This is the rear half of a short, fixed elbow between a robot's left shoulder hub and forearm; a front half closes it on the plane of the bend. Both ends turn by hand, 30 degrees each way, and must hold their position.

From the hub's centre, the arm's axis runs straight to a corner at 53 mm and bends there by 60 degrees. The hub's collar has its mouth at 23.2 mm; the forearm's lies 8 mm past the corner. Each collar is a 21.3 mm bore, a little over 4 mm long, with a 23.5 mm groove 2.3 mm in for a rubber ring of 21 × 1.5. Behind it is room to a radius of 15.8 mm, with fixed stops for the turn.

No wires pass. A child may pull the hand with 70 N, up to 167 mm from the hub's mouth. One per robot, 100,000 robots a year.

Each end becomes a spigot that its collar traps: a 21 mm neck, then a 25 mm flange behind the collar, 3 mm thick at the forearm and 5.5 mm at the hub. The rubber ring on the neck is squeezed from 1.5 to 1.25 mm and gives the friction. Lugs out to 15.5 mm radius meet the stops.

I mould the half in ABS, 24 mm across outside at the elbow and wider at the hub, and paint it. Inside the necks the hole is 17.8 mm wide. The pull gives 70 N × 167 mm = 11.7 N m; on the neck's section modulus of 440 mm³ that is 27 MPa, below the yield of ABS. Behind the forearm's neck a full 1.6 mm wall with a filleted corner joins neck and tube. Two screw wells, at 33 and 46 mm, open to the rear.

The lugs are the weak spot. With the arm at its stop and the hand pulled sideways, the lugs of both halves at the hub share one root. With lugs as deep as the forearm's, that root would be 7 × 2.7 mm and see about 34 MPa in shear. ABS bears about 25 MPa in shear, so they would break. The flange and lug at the hub's end therefore reach 2.5 mm deeper into the hub: a root of 7 × 5.2 mm sees 18 MPa. I ask the front half's designer for the same 2.5 mm on its flange and lug. Of the hub's designer I ask that the stops reach 2.5 mm deeper too, but stay where they are, so that the turn stays 30 degrees each way.

The model, in build123d:

```python
"""Left upper arm back."""

from functools import cache
from math import atan2, copysign, cos, radians, tan
from build123d import *

WALL = 1.6
LEAST = 0.6
BOSS_D = 5.2
SOCKET_H = 1.2
WELL_D = 5.6
WELL_FLOOR = 2.8
PILOT_D = 2.1
CLEAR_D = 2.9
LEAD_IN = 0.4
CORNER_R, ROOT_R = WALL / 2, 0.5  # inside corners between walls, and at the roots of ribs and posts
BEND = 60
ELBOW = 53
ELBOW_R = 13
CUFF = 8
SWIVEL_R = 10.5
SWIVEL_L = 4.6
SWIVEL_FLANGE = 12.5
SWIVEL_END = 7.6
HUB_SWIVEL_END = SWIVEL_END + 2.5  # deeper at the hub, where the lugs take the pull on the hand
LUG_W = 3.5
LUG_R = 15.5
HUB_FACE = 23.2
ARM_R = 12
OUTWARD = Plane((0, 0, 0), x_dir=(0, -1, 0), z_dir=(0, 0, 1))  # for a half-turned form about the x axis


def turned(profile, at=(0, 0, 0), way=(0, 0, 1)):
    """A solid of revolution about `way` from corners (r, h) or (r, h, radius)."""
    return Plane(at, z_dir=way).location * Solid.revolve(Face(Plane.XZ * outline(profile)), 360, Axis.Z)


def half_turned(profile, plane=Plane.XY):
    """The half above the parting of a solid of revolution about the plane's y axis."""
    return plane.location * Solid.revolve(Rot(0, 180, 0) * Face(outline(profile)), 180, Axis.Y)


def peg(u, v, d, z0, z1, draft=LEAST):
    """A round post or core pin, d across at z0, that narrows toward z1; a negative draft widens it."""
    plane, high = Plane((u, v, z0), z_dir=(0, 0, z1 - z0)), abs(z1 - z0)
    if not draft:
        return Solid.make_cylinder(d / 2, high, plane)
    return Solid.make_cone(d / 2, d / 2 - high * tan(radians(draft)), high, plane)


def outline(corners, inset=0.0, z=0.0):
    """A closed wire through corners (u, v) or (u, v, radius), moved inward by inset."""
    spots = [Vector(c[0], c[1], z) for c in corners]
    hand = copysign(1, sum(a.X * b.Y - b.X * a.Y for a, b in zip(spots, spots[1:] + spots[:1])))
    bends = []
    for k, corner in enumerate(corners):
        come, go = (spots[k] - spots[k - 1]).normalized(), (spots[(k + 1) % len(spots)] - spots[k]).normalized()
        turn = atan2(come.cross(go).Z, come.dot(go))
        left = Vector(-come.Y - go.Y, come.X + go.X).normalized()
        spot = spots[k] + left * (hand * inset / cos(turn / 2))
        if len(corner) > 2 and corner[2]:
            r = max(corner[2] - inset * hand * copysign(1, turn), 0.2)
            run = r * tan(abs(turn) / 2)
            bends.append((spot - come * run, spot + left * copysign(r / cos(turn / 2) - r, turn), spot + go * run))
        else:
            bends.append((spot,))
    edges = []
    for bend, following in zip(bends, bends[1:] + bends[:1]):
        if len(bend) > 1:
            edges.append(Edge.make_three_point_arc(*bend))
        if (following[0] - bend[-1]).length > 1e-6:
            edges.append(Edge.make_line(bend[-1], following[0]))
    return Wire(edges)


def slab(corners, z0, z1, draft=1.0, inset=0.0):
    """An outline at z0, drawn to z1 with draft; a negative draft widens it."""
    if not draft:
        return Solid.extrude(Face(outline(corners, inset, z0)), (0, 0, z1 - z0))
    return Solid.make_loft([outline(corners, inset, z0), outline(corners, inset + abs(z1 - z0) * tan(radians(draft)), z1)], ruled=True)


def oblong(u0, u1, v0, v1, r=0):
    return [(u0, v0, r), (u1, v0, r), (u1, v1, r), (u0, v1, r)]


def flipped(shape, flip=True):
    """The half that lies on the other side of the parting."""
    return shape.mirror(Plane.XY) if flip else shape


def height(solid, u, v):
    return max(point.Z for point, _ in solid.find_intersection_points(Axis((u, v, 0), (0, 0, 1))))


def rooted(room, *ribs, radius=ROOT_R, where=lambda edge: True):
    """A room less ribs or posts that stand apart, each with a fillet where it grows from the wall."""
    cut = room.cut(*ribs)
    return cut.fillet(radius, [edge for edge in new_edges(room, *ribs, combined=cut) if (edge @ 0.5).Z > 0.01 and where(edge)])


def sunk(spots):
    """Screws' places as (u, v, how far the joint lies past the parting)."""
    return [(*spot, 0)[:3] for spot in spots]


def screwed(outside, room, spots, wells, free=()):
    """Screw posts for a pair of half shells. One half has wells for the heads, each with a chamfered socket; the other has posts that seat in these,
    cored down to the wall. free: the spots whose posts stand clear of other walls, and have a fillet at the root."""
    slope, r, free = tan(radians(LEAST)), BOSS_D / 2, sunk(free)

    def less(form):
        rest, tied = rooted(room, *map(form, free)) if free else room, [form(spot) for spot in sunk(spots) if spot not in free]
        return rest.cut(*tied) if tied else rest

    if wells:
        sleeve = lambda u, v, past, top: peg(u, v, WELL_D + 2.2, -past, top, -LEAST)
        socket = [(0, -1), (r + 0.1 + LEAD_IN, -1), (r + 0.1 + LEAD_IN, 0), (r + 0.1, LEAD_IN), (r + 0.1, SOCKET_H), (0, SOCKET_H)]
        room = less(lambda spot: sleeve(*spot[:2], max(spot[2], 1), 60))
        room = Compound(room.fuse(*(turned(socket, (u, v, -past)) for u, v, past in sunk(spots))).solids())
        outside = outside.fuse(*more) if (more := [sleeve(u, v, past, 0.5) for u, v, past in sunk(spots) if past]) else outside
        return outside.cut(*(peg(u, v, WELL_D, WELL_FLOOR - past, 60, -LEAST) + peg(u, v, CLEAR_D, 1 - past, 4 - past, 0) for u, v, past in sunk(spots))), room
    post = lambda u, v, past, long: turned([(0, 0), (r - 0.3, 0), (r, 0.3), (r + (long - 0.3) * slope, long), (0, long)], (u, v, past - SOCKET_H))
    pilots = [peg(u, v, PILOT_D + 0.1, past - 2, min(height(room, u + a, v + b) for a, b in ((1, 0), (-1, 0), (0, 1), (0, -1)))) for u, v, past in sunk(spots)]
    room = less(lambda spot: post(*spot, 60)).fuse(*pilots)
    return outside.fuse(*more) if (more := [post(u, v, 0, SOCKET_H + 0.5) for u, v, past in sunk(spots) if not past]) else outside, room


def swivel_spigot(plane, root=-1.0, end=SWIVEL_END):
    """Half of the neck and flange that a swivel's collar closes round; y runs along the axis from the shoulder."""
    return half_turned([(0, root), (SWIVEL_R, root), (SWIVEL_R, SWIVEL_L), (SWIVEL_FLANGE, SWIVEL_L + 0.1), (SWIVEL_FLANGE, end), (0, end + 0.5)], plane)


ARM_SCREWS = [(33, 0), (46, 0)]
ARM_ROOT = Plane((HUB_FACE + 0.15, 0, 0), x_dir=(0, 1, 0), z_dir=(0, 0, 1))  # its y runs to the hub's centre


def swivel_lug(plane, side, end=SWIVEL_END):
    return plane.location * slab(oblong(*sorted((side * 10, side * LUG_R)), SWIVEL_L + 0.3, end), 0, LUG_W, 0.5)


def elbow_form(r):
    """Half of the bend between the upper arm's two straights."""
    run = ELBOW_R * tan(radians(BEND / 2))
    section = Face(Wire([Edge.make_three_point_arc((0, r, 0), (0, 0, r), (0, -r, 0)), Edge.make_line((0, -r, 0), (0, r, 0))]))
    return Pos(ELBOW - run, 0) * Solid.revolve(section, BEND, Axis((0, -ELBOW_R, 0), (0, 0, -1)))


CUFF_END = Pos(ELBOW, 0) * Rot(0, 0, -BEND) * Pos(CUFF, 0)  # x runs down the forearm


@cache
def upper_arm_forms(wells):
    """x from the hub's centre toward the elbow, which bends toward -y. Each end is the spigot of a swivel."""
    run = ELBOW_R * tan(radians(BEND / 2))
    cuff, inner, neck, root = Plane(CUFF_END * OUTWARD.location), ARM_R - WALL, SWIVEL_R - WALL, ARM_ROOT.origin.X
    with BuildPart() as outside:
        add(half_turned([(0, root - 0.15), (15.5, root + 0.15), (15.4, root + 1.1), (12.6, 32, 22), (ARM_R, ELBOW - run), (0, ELBOW - run)], OUTWARD))
        add(elbow_form(ARM_R))
        add(half_turned([(0, run - CUFF), (ARM_R, run - CUFF), (ARM_R + 0.05, -0.1), (0, 0.2)], cuff))
        add([swivel_spigot(ARM_ROOT, -0.5, HUB_SWIVEL_END), swivel_lug(ARM_ROOT, 1, HUB_SWIVEL_END), swivel_spigot(cuff, -0.3), swivel_lug(cuff, -1)])
    with BuildPart() as room:
        add(half_turned([(0, 12), (neck, 12), (neck, root + WALL), (12.9, root + WALL + 0.4), (11, 32), (inner, ELBOW - run), (0, ELBOW - run)], OUTWARD))
        # a full wall behind the cuff's shoulder carries the forearm's spigot
        add(rooted(elbow_form(inner), half_turned([(0, -WALL), (ARM_R, -WALL - 0.3), (ARM_R, 0), (0, 0)], cuff), radius=CORNER_R))
        add(half_turned(oblong(0, neck, -2 * WALL, 12), cuff))
    return screwed(outside.part, room.part, ARM_SCREWS, wells)


forms = upper_arm_forms(True)
flip = True

outside, room = forms
with BuildPart() as moulding:
    add(flipped(outside, flip))
    add(flipped(room, flip), mode=Mode.SUBTRACT)

result = moulding.part
```
